The gripper on our palletizing robot lifts sacks of up to 50 kg from below, with two facing rows of six prongs. Design the prong.

Datum: the centre of the upper of two 20 mm square bars; the second lies 96 mm below it. The prong is welded to the bars' outward faces and must leave the sack at least 40 mm of depth below the lower bar. Shut, the bars' plane leans 9°, its foot outward. The prong should then fall towards its tip by about 17°, because a soft sack sags between the rows. It has to reach at least 120 mm in, square to the bars' plane; the gripper's middle, which neither row may cross, lies some 250 mm in.

A sack may rest on five prongs, so count on 100 N at the tip. Tips slide along woven plastic and must not cut it. 6,000 a year.

One length of 16 mm round bar, bent once, gives arm and prong without a joint and has no edge along its length to catch the weave.

The straight leg is 168 long. It starts 14 above the upper bar's centre, crosses both bars for two welds each, and runs 48 below the lower one before it bends. The bend is 82°, not 90: with the 9° lean the prong falls by 17°. Its centreline radius of 28, 1.75 times the bar, bends cold in S355.

A further 140 of straight bar puts the tip 163 from the leg's centre, about 145 in from the bars' centreline, well short of the gripper's middle.

At the leg, 100 N x 163 mm = 16 N m. On 402 mm³ that is 41 MPa, and the tip gives by about 0.5 mm. Both ends are chamfered 2, so the tip slides under the sack instead of cutting it.

CAD program (CadQuery, mm):

```python
"""Tine. The origin is the centre of the leg's upper end: in the leaning frame of the bars,
14 above the upper bar's centre and 18 outward of it. x points inward, y up along the leg."""

import math

import cadquery as cq

TINE_D = 16
TINE_EDGE = 2
TINE_LEG = 168
TINE_BEND = 82
TINE_R = 28
TINE_TIP = 140


def knee(angle):
    """The point of the knee after a turn of angle degrees from the leg."""
    a = math.radians(angle)
    return (TINE_R * (1 - math.cos(a)), -TINE_LEG - TINE_R * math.sin(a))


path = (
    cq.Workplane("XY")
    .lineTo(0, -TINE_LEG)
    .threePointArc(knee(TINE_BEND / 2), knee(TINE_BEND))
    .polarLine(TINE_TIP, TINE_BEND - 90)
)

tine = (
    cq.Workplane("XZ")
    .circle(TINE_D / 2)
    .sweep(path)
    .faces("%PLANE")
    .edges()
    .chamfer(TINE_EDGE)
)

result = tine
```
